Carry a full welding wire spool on the side of a robot's turning body. With holder and cover it weighs 17 kg, its centre about 70 mm outside your part. 800 a year.

Datum is the spool's axis, with x to the front and y up. Four M8 screws on spacers come from the body at x 56 and 111, y −16 and −89. The spool's axle has four M6 on a 46 mm circle at 45°. A round dust cover, 378 mm across, closes against the part with three M4 on a 367 mm circle, at 60, 180 and 300°. The block that guides the wire out has two M6 at x −36, y 201 and 215.

The robot's elbow sweeps past at 506 mm from the shoulder axis, which lies at x 296, y −41. A motor cover begins at x 193. The body is 45 mm behind.

All the mountings lie in one plane, so one sheet can carry them. I use 4 mm S235, laser cut, flanged once, tapped in a jig and powder coated. The spool's weight tips it with 17 × 9.81 × 0.07 = 12 N m. Even if only a 150 mm wide strip bears that, the stress is 30 MPa.

Most of the outline is a 382 mm circle, 2 mm larger all round than the dust cover. Its far edge is 490 mm from the shoulder axis, which leaves 16 mm to the passing elbow. The top rises to y 223 to take the wire's guide block.

The front is cut straight at x 188, clear of the motor cover, and bent 24 mm toward the body. That stiffens the long free edge and fits within the 45 mm gap. The dust cover's M4 threads are cut in the sheet. Axle, guide block and body screws pass through plain holes.

The part in OpenSCAD (millimetres):

```openscad
// Spool plate.

$fn = 96;

BREAK = 0.3;  // on cut edges that a hand meets
eps = 0.01;

// clearance holes
CLEAR_6 = 6.6;
CLEAR_8 = 9;

// a 300 mm spool, EN ISO 544
SPOOL_Y = 126;
SPOOL_Z = 441;
SPOOL_RIM = 189;

// the plate
t = 4;
FLANGE = 24;
CORNER = 8;
back = -52;
front = SPOOL_Y + 62;
low = 330 - SPOOL_Z;
top = 664 - SPOOL_Z;
bend = front - 2 * t;  // where the flat runs into the bend

SPINDLE_PCD = 46;
COVER_PCD = 2 * SPOOL_RIM - 11;
COVER_TAP = 4;
OUTLET_X = -36;
OUTLET_Y = 208;

// A sheet with a convex outline, broken on both its sides.
module sheet() {
    hull() {
        translate([0, 0, BREAK])
            linear_extrude(t - 2 * BREAK) children();
        linear_extrude(t) offset(delta = -BREAK) children();
    }
}

module flat_outline() {
    hull() {
        translate([back, low])
            square([front - back, top - low - CORNER]);
        translate([back + CORNER, low])
            square([front - back - CORNER, top - low]);
        translate([back + CORNER, top - CORNER])
            circle(CORNER);
    }
}

// The plate from its back to the bend.
module spool_plate_flat() {
    intersection() {
        union() {
            sheet() flat_outline();
            sheet() circle(SPOOL_RIM + 2, $fn = 360);
        }
        translate([-300, -300, -1])
            cube([300 + bend + eps, 600, t + 2]);
    }
}

module flange_bend() {
    translate([bend, 0, -t])
        rotate([90, 0, 0])
            rotate_extrude(angle = 90)
                hull() {
                    translate([t, -top + BREAK])
                        square([t, top - low - 2 * BREAK]);
                    translate([t + BREAK, -top])
                        square([t - 2 * BREAK, top - low]);
                }
}

module flange() {
    translate([front - t, 0, 0])
        rotate([0, 90, 0])
            intersection() {
                sheet()
                    translate([0, low])
                        square([FLANGE - t, top - low]);
                translate([t - eps, low - 1, -1])
                    cube([FLANGE, top - low + 2, t + 2]);
            }
}

module hole(d) {
    translate([0, 0, -eps])
        cylinder(d = d, h = t + 2 * eps);
}

module holes() {
    // spacers to the housing
    for (z = [425, 352], y = [15, 70])
        translate([SPOOL_Y - y, z - SPOOL_Z, 0]) hole(CLEAR_8);

    // spindle
    for (a = [45 : 90 : 315])
        rotate(a) translate([SPINDLE_PCD / 2, 0, 0]) hole(CLEAR_6);

    // spool cover
    for (a = [60, 180, 300])
        rotate(a) translate([COVER_PCD / 2, 0, 0]) hole(COVER_TAP);

    // outlet
    for (y = [-7, 7])
        translate([OUTLET_X, OUTLET_Y + y, 0]) hole(CLEAR_6);
}

difference() {
    union() {
        spool_plate_flat();
        flange_bend();
        flange();
    }
    holes();
}
```
